At full extension, the nut of an electric actuator runs up against a rubber buffer on the tip of its turning screw. A part is wanted between the two, so that the nut does not rub on rubber.
- Screw tip: 11.98 mm across, behind it a 13 mm shoulder at the thread's end. The part turns with the screw and must slide forward as the buffer gives.
- Buffer, in front: 12.2 mm bore, 21.5 mm outside. The tip's length can be matched to the part.
- Nut, behind: bronze, not turning, with a flat face that begins at 20 mm diameter.
- The rod round them has a 24 mm bore and moves along with the nut.
- Up to 4,470 N while the screw still turns, at 150 rpm.
- Greased, −25 to 65 °C; 8,000 a year.

The nut's face begins at 20 mm diameter and the rod's bore ends at 24 mm, so only a narrow ring is left to push on. A washer 23 mm across uses most of it and keeps 0.5 mm from the rod. The contact carries 4,470 / 101 mm² = 44 MPa, turning against greased bronze.

Hardened steel suits that: C45 at 50 HRC resists wear, and the nut can back off without sticking. Hardness also helps against bending, because the nut presses near the rim while the buffer supports the washer further in.

The bore is 12.2 mm. It slides on the tip with 0.2 mm of play, yet cannot pass the 13 mm shoulder, which keeps it off the thread.

A flat ring, 2.5 mm thick, is blanked from strip in one stroke. After hardening it is tumbled, so that no burr scores the nut or cuts the buffer.

The part in CadQuery (millimetres):

```python
"""Stop washer. Takes the rubbing of the nut off the buffer."""

import cadquery as cq

TIP_WASHER_D = 23
STOP_WASHER_T = 2.5
BUFFER_BORE = 12.2

outer = TIP_WASHER_D
inner = BUFFER_BORE
height = STOP_WASHER_T

result = cq.Workplane("XY").circle(outer / 2).circle(inner / 2).extrude(height)
```
